Four of these hold the ends of two 8 mm guide shafts on a sheet-steel base, under the sliding tray of a lab washer. That makes 1,200 a year.

- Datum: the shaft's axis, 29 mm above the base.
- The base is 1.5 mm thick. M3 screws come up through it 8 mm either side of the axis. At two of the four places a 3 mm dowel stands midway between them and sets the shaft's position.
- The shaft must be held against sliding and turning, and released from above.
- A rubber stop ring, 18 mm in diameter, lies against the support's face round the shaft. If the tray runs into it, up to 49 N pushes along the shaft.
- Free height over the base: 45 mm.
- Occasional salt splashes.

The shaft's height and line come straight from this piece, so it is milled from 6061 flat bar, bored, and anodised against the salt. One form serves all four places; the dowel hole simply stays empty in two of them.

The block is 24 mm wide, 12 thick and 39 high. In the worst case one support takes the full 49 N at 29 mm height, or 1.4 N m. Over the 6 mm from the screws to the foot's edge that asks for 237 N, about 120 N for each M3 screw, which is little. The threads are 9 mm deep.

Above 16 mm the sides taper to 16 mm at the top, which still backs the whole stop ring. Over the shaft 6 mm of metal remains, enough thread for an M4 set screw 5 mm long that clamps the shaft from above. The bore has a lead-in at both ends so that the shaft enters easily.

CAD program (build123d, mm):

```python
"""Shaft support."""

from build123d import *

DOWN = (0, 0, -1)
AFT = (0, 1, 0)


def seats(way, *points):
    """A hole pattern on a mating face; way points to the screws' heads."""
    return [Location(Plane(p, z_dir=way)) for p in points]


def pair(half, middle=0):
    return (middle - half, middle + half)


PITCH = {3: 0.5, 4: 0.7}
THREAD_DEPTH = {3: 9, 4: 10.5}
LEAD_IN = 0.4
DOWEL_TIGHT = 2.99
DOWEL_DEPTH = 7
FLOOR = 15
SHAFT_D = 8
SHAFT_Z = 44
SUPPORT, SUPPORT_HOLE, SUPPORT_SHOULDER = (24, 12, 39), 8, 16
SUPPORT_SEATS = seats(DOWN, *[(x, 0, FLOOR - SHAFT_Z) for x in pair(SUPPORT_HOLE)])
SUPPORT_DOWEL = seats(DOWN, (0, 0, FLOOR - SHAFT_Z))


class Turned(BasePartObject):
    """A body turned about z from its outline of (diameter, z)."""

    def __init__(self, *outline, mode=Mode.ADD):
        section = Face(Wire.make_polygon([(d / 2, 0, z) for d, z in outline]))
        super().__init__(Solid.revolve(section, 360, Axis.Z), mode=mode)


def rod(d, z0, z1, bore=0, mode=Mode.ADD):
    return Turned((bore, z0), (d, z0), (d, z1), (bore, z1), mode=mode)


def tapped_hole(d, depth):
    """A blind thread, with its core hole three pitches deeper."""
    core, end = d - PITCH[d], depth + 3 * PITCH[d]
    return Turned((0, 0), (d, 0), (d, -depth), (core, -depth), (core, -end), (0, -end - 0.3 * core), mode=Mode.SUBTRACT)


def dowel_hole(d, depth):
    """A blind reamed hole, with room under the pin and a lead-in."""
    return Turned((0, 0), (d + LEAD_IN, 0), (d, -LEAD_IN / 2), (d, -depth - 1), (0, -depth - 1 - 0.3 * d), mode=Mode.SUBTRACT)


def seat_bore(d, z0, z1):
    """A through bore with a lead-in at each end."""
    return Turned((0, z0), (d + 2 * LEAD_IN, z0), (d, z0 + LEAD_IN), (d, z1 - LEAD_IN), (d + 2 * LEAD_IN, z1), (0, z1), mode=Mode.SUBTRACT)


wide, thick, high = SUPPORT
foot, top, neck = FLOOR - SHAFT_Z, FLOOR - SHAFT_Z + high, SHAFT_D
with BuildPart() as support:
    with BuildSketch(Plane.XZ):
        Polygon((-wide / 2, foot), (wide / 2, foot), (wide / 2, foot + SUPPORT_SHOULDER), (neck, top), (-neck, top), (-wide / 2, foot + SUPPORT_SHOULDER), align=None)
    extrude(amount=thick / 2, both=True)
    with Locations(*seats(AFT, (0, 0, 0))):
        seat_bore(SHAFT_D, -thick / 2, thick / 2)
    rod(4, 0, top, mode=Mode.SUBTRACT)
    with Locations(*SUPPORT_SEATS):
        tapped_hole(3, THREAD_DEPTH[3])
    with Locations(*SUPPORT_DOWEL):
        dowel_hole(DOWEL_TIGHT, DOWEL_DEPTH)

result = support.part
```
